A mobile robot backs up to its charging dock, where two level, sprung electrodes touch it, one above the other and 28 mm apart. This piece is what one electrode touches. It lies on a flat plastic block 76 mm long, held by two M4 studs 44 mm apart on its centre line, and the supply lead goes on one stud behind the block.

The robot may stop 25 mm to either side of its mark, and the electrode may meet it 5 mm high or low. The current is 5 A at up to 29.4 V. The surface must stay clean and smooth through several dockings a day. 4,000 are needed a year.

Docking error sets the outline. With 25 mm either way, a length of 70 mm leaves 10 mm beyond the electrode's centre at each end. A height of 14 mm covers ±5 mm with 2 mm over, and at a pitch of 28 mm it still leaves 14 mm of bare plastic between plus and minus.

Copper of 2 mm has far more section than 5 A needs: 20 mm² beside a stud, or 0.25 A/mm². The thickness is there to hold the studs, which are pressed into two reamed 4 mm holes and lie flush, so the electrode slides over them. They must be self-clinching studs, whose ribbed heads bite into the copper: a plain M4 thread is just under 4 mm across and would slip through. Nickel plating keeps the face from tarnishing.

The corners are rounded by 3 mm. The strip is flat and symmetrical, so a laser cuts it without tooling and it fits either way round.

The model, in OpenSCAD:

```openscad
// Charging contact.

$fn = 96;

CONTACT = [70, 14, 2];
CONTACT_PITCH = 44;
CORNER_R = 3;
HOLE_D = 4;

eps = 0.01;

module rounded_rectangle(size, r) {
    offset(r = r)
        square([size[0] - 2 * r, size[1] - 2 * r], center = true);
}

// Through holes in the piece that is being built.
module holes(points, d) {
    for (point = points)
        translate([point[0], point[1], -eps])
            cylinder(d = d, h = CONTACT[2] + 2 * eps);
}

difference() {
    linear_extrude(height = CONTACT[2])
        rounded_rectangle(CONTACT, CORNER_R);
    holes([for (k = [1, -1]) [k * CONTACT_PITCH / 2, 0]], HOLE_D);
}
```
